Where two trunking lengths meet, each pole's flat copper blades face each other end to end. Design the piece that bridges them on one flank; a second one faces it across the blades.

Blades are 25 mm wide and 4 mm thick, with tips 5 mm from the joint's middle. Their last 12 mm are bevelled. They are pushed in from both ends by hand and then creep 1.6 mm each as the bars heat and cool. Two spring clips, 13 mm wide and centred 8 mm either side of the middle, squeeze the pair with 80 N each. Before the blades come, an insulating spacer 4.75 mm thick, at mid-length, keeps the two pieces apart.

Present lengths carry 100 A; the same joint must later take 250 A. The cell is 64 mm long and 25.4 mm wide. Contact faces are greased. 96,000 a year.

At 250 A a pair of 25 × 1.8 mm copper strips runs at 250 / 90 = 2.8 A/mm², and that sets the section. The strip is slit, trimmed and cranked in a progressive die, then silvered for the sliding contact.

Its middle 32 mm is flat for both clips. From there each end slopes in by 9° to a rounded contact line 24 mm from the middle, then flares out by 22° to catch the blade. A blade's full thickness starts 17 mm from the middle, so 1.6 mm of creep never brings the bevel under the contact. The flat part stands about 1.2 mm off the blades, which leaves the contact lines to take the whole force.

A 2 mm slit splits each end into two fingers, so a slightly twisted blade still touches in two places.

Bending peaks between the clips: 80 N × 16 mm / 13.5 mm³ = 95 MPa, modest for worked copper.

The model, in build123d:

```python
"""Joint jaw."""

from math import cos, radians, sin, tan
from build123d import *

POLE_PITCH = 27
BAR_T = 4
BLADE_W = 25
JAW_T, JAW_R, JAW_L, JAW_SLIT = 1.8, 2, 62, 2
JAW_FLAT, JAW_CONTACT, JAW_SLOPE, JAW_FLARE = 16, 24, 9, 22  # from the joint's middle


def slope(angle):
    return tan(radians(angle))


def crest(radius, before, after):
    """How far a rounded V stands back from its sharp corner."""
    return radius * (slope((before + after) / 2) * sin(radians(before)) - 1 + cos(radians(before)))


JAW_CORNER_X = (BAR_T + JAW_T) / 2 - crest(JAW_R + JAW_T / 2, JAW_SLOPE, JAW_FLARE)
JAW_FLAT_X = JAW_CORNER_X + (JAW_CONTACT - JAW_FLAT) * slope(JAW_SLOPE)
JAW_END = [(JAW_FLAT_X, JAW_FLAT), (JAW_CORNER_X, JAW_CONTACT), (JAW_CORNER_X + (JAW_L / 2 - JAW_CONTACT) * slope(JAW_FLARE), JAW_L / 2)]


def front(level=0):
    """An upright plane, so far toward the front."""
    return Plane.XZ.offset(level)


def sheet_along(path, thickness, plane=Plane.XY):
    """The section of a sheet whose middle follows the path."""
    with BuildSketch(plane) as section:
        for side in (Side.LEFT, Side.RIGHT):
            with BuildLine():
                add(path.edges())
                offset(amount=thickness / 2, side=side)
            make_face()
    return section.sketch


def bent(points, thickness, radius, plane=Plane.XY):
    """The section of a sheet that is bent at each point, with that inside radius."""
    with BuildLine() as path:
        FilletPolyline(*points, radius=radius + thickness / 2)
    return sheet_along(path.line, thickness, plane)


# Bridges two blades on one flank; they slide under two greased fingers at each end as the bars grow
with BuildPart() as jaw:
    extrude(bent([*[(x, -z) for x, z in reversed(JAW_END)], *JAW_END], JAW_T, JAW_R, front()), BLADE_W / 2, both=True)
    with BuildSketch(Plane.YZ):
        with GridLocations(0, JAW_L, 1, 2):
            SlotOverall(JAW_L - 2 * (JAW_FLAT + JAW_R), JAW_SLIT, 90)
    extrude(amount=POLE_PITCH, mode=Mode.SUBTRACT)

result = jaw.part
```
